One of eight identical windings in a stepper motor, this coil magnetises a single pole. Take the pole along x from the motor's axis.

- The insulated pole is 3.46 mm wide and 13.1 long over its end pieces, with 0.55 mm corner radii. It is free from x = 12.09 to 15.57.
- Needed: 40 ampere-turns at 1 A, with at most 0.45 ohm cold.
- Both wire ends go to 0.6 mm pins at x = 9.05, y = ±1.1. The pins are free from 0.15 to 1.6 mm beyond the stack's rear face; the stack is 11.5 long.
- Between the winding and the pins stands the inner flange of the rear end piece, an insulator. It is 0.8 mm thick, 4.4 wide and reaches 2 mm beyond the stack. A slit from y = -1.2 to -0.4 lets the start through; the finish has to go round the flange's end.
- A tie screw in a 2.3 mm sleeve passes at radius 13.5, 22.5° from the pole.
- The insulators' lips stand in the slots, at the nearest 3.13 mm from the pole's middle plane.
- The front cap's floor is 2.5 mm beyond the stack. Its pad round the tie screw begins 1.3 mm beyond the stack, 4.1 mm across, and widens at 45° to the floor.
- The connection board's tongue runs out between two of the coils. It begins 1.6 mm beyond the stack's rear face, and its edges are at the nearest 2.59 mm from the poles' middle planes.
- The motor reaches 110 °C.
- 800,000 coils a year, with no hand work on the wire.

At 1 A, 40 ampere-turns means 40 turns. The free length of 3.48 mm takes ten turns of 0.30 mm wire at 0.31 pitch, so four layers do it.

An even number of layers brings the wire back to the inner end of the pole, where both pins are. The finish then needs no crossing over the winding. Each end takes two wraps round its pin, which holds it until it is soldered.

The wire is enamelled copper, 0.28 mm bare. With its ends a coil takes about 1.46 m, so its resistance is 1.46 x 0.0172 / 0.0616 = 0.41 ohm.

The needle lays the wire straight on the insulated pole, so no bobbin takes up room. In each turn the wire steps over by one pitch at a corner, and at the end of a layer it climbs to the next. Four layers build up 1.24 mm and stay 1 mm clear of the screw's sleeve. The insulators' lips and the connection board's tongue are nearer, both at 0.17 mm, as are the front cap's pad at 0.33 and its floor at 0.46, so a fifth layer would not fit.

The part in CadQuery (millimetres):

```python
"""Stator coil. Four layers of ten turns. Origin in the coil's middle, 13.83 mm from the motor's axis and at half the stack's height; the pins are toward -z."""

import math
import cadquery as cq

SHEET = 0.5
STATOR_SHEETS = 23  # eighteen lie open between the caps; the stack is held to half a sheet
POLES = 8
POLE_HALF = 180 / POLES
NECK_W = 3
SHOE_BACK = 11.6  # from the axis, along a slot
YOKE_FLAT = 15.8  # from the axis, along a pole
SLOT_COAT = 0.13
SLOT_PLAY = 0.1  # between this coat and the insulators' lips, or the wire
PLATE_T = 0.8
PLATE_EDGE_R = 0.55  # under a coil
TERMINAL_D = 0.6
TERMINAL_R = 9.05  # from the axis, along a pole
TERMINAL_PITCH = 2.2
WIRE_D = 0.3  # over the enamel of 0.28 copper, grade 1
WIRE_PITCH = 0.31
LAYERS = 4
LAYER_TURNS = 10
WRAPS = 2  # of each end, round its pin
STACK_H = STATOR_SHEETS * SHEET
INSET = SLOT_COAT + SLOT_PLAY
WINDOW_W = NECK_W + 2 * INSET
WINDOW_OUT = YOKE_FLAT - INSET
WINDOW_IN = (SHOE_BACK + INSET - WINDOW_W / 2 * math.sin(math.radians(POLE_HALF))) / math.cos(math.radians(POLE_HALF))
COIL_R = (WINDOW_IN + WINDOW_OUT) / 2
WRAP_R = (TERMINAL_D + WIRE_PITCH) / 2
WIRE_START = (TERMINAL_R - COIL_R, WRAP_R - TERMINAL_PITCH / 2, -STACK_H / 2 - PLATE_T + (WRAPS - 0.5) * WIRE_PITCH)  # from the coil's middle


def turned(x, y, degrees):
    """The point (x, y), turned about the origin."""
    a = math.radians(degrees)
    return x * math.cos(a) - y * math.sin(a), x * math.sin(a) + y * math.cos(a)


def winding():
    """The wire's way round a pole that lies along x, from WIRE_START toward +x, as (straight length, next heading, bend radius, step) for each quarter turn.
    It is wrapped on the first pin, steps over in one corner of each turn, climbs at the end of each layer, and is tied off on the second pin."""
    x, y, z, level = cq.Vector(1, 0, 0), cq.Vector(0, 1, 0), cq.Vector(0, 0, 1), cq.Vector(0, 0, 0)
    side, end = STACK_H + 2 * (PLATE_T - PLATE_EDGE_R), WINDOW_W - 2 * PLATE_EDGE_R
    radii = [PLATE_EDGE_R + (layer + 0.5) * WIRE_PITCH for layer in range(LAYERS)]
    reach = COIL_R - LAYER_TURNS * WIRE_PITCH / 2 - TERMINAL_R  # from the pins to the innermost turn
    way = [(0, onward, WRAP_R, level if k % 2 else z * (-WIRE_PITCH / 2)) for k, onward in enumerate((-y, -x, y, x) * WRAPS)]
    way.append((reach - WRAP_R, -y, WRAP_R, level))
    run = (end - TERMINAL_PITCH) / 2
    for layer, radius in enumerate(radii):
        for turn in range(LAYER_TURNS):
            climb = WIRE_PITCH if turn == LAYER_TURNS - 1 and layer < LAYERS - 1 else 0
            way += [(run, z, radius, level), (side, y, radius, x * ((-1) ** layer * WIRE_PITCH)), (end + climb, -z, radius, level), (side, -y, radius + climb, level)]
            run = end
    # The last turn leaves the slot round the end of the inner flange
    way[-1] = (side + radii[0] - WRAP_R, -x, WRAP_R, level)
    way.append((reach - 3 * WRAP_R, -y, WRAP_R, level))
    run = (end - TERMINAL_PITCH) / 2 + radii[-1] - WRAP_R
    return way + [(0 if k else run, onward, WRAP_R, z * (WIRE_PITCH / 2) if k % 2 else level) for k, onward in enumerate((-x, y, x, -y) * WRAPS)]


at, heading = cq.Vector(*WIRE_START), cq.Vector(1, 0, 0)
wire = []
for length, onward, radius, step in winding():
    if length:
        start, at = at, at + heading * length
        wire.append(cq.Edge.makeLine(start, at))
    to = at + (heading + onward) * radius + step
    if step.Length:  # a quarter turn of a helix
        arc = [(turned(radius, 0, 90 * share), share) for share in (0, 0.2, 0.4, 0.6, 0.8, 1)]
        points = [at + heading * v + onward * (radius - u) + step * share for (u, v), share in arc]
        wire.append(cq.Edge.makeSpline(points, tangents=[heading, onward]))
    else:
        wire.append(cq.Edge.makeTangentArc(at, heading, to))
    at, heading = to, onward

coil = (
    cq.Workplane(cq.Plane(WIRE_START, (0, 0, 1), (1, 0, 0)))
    .circle(WIRE_D / 2)
    .sweep(cq.Wire.assembleEdges(wire), transition="transformed")
)

result = coil
```
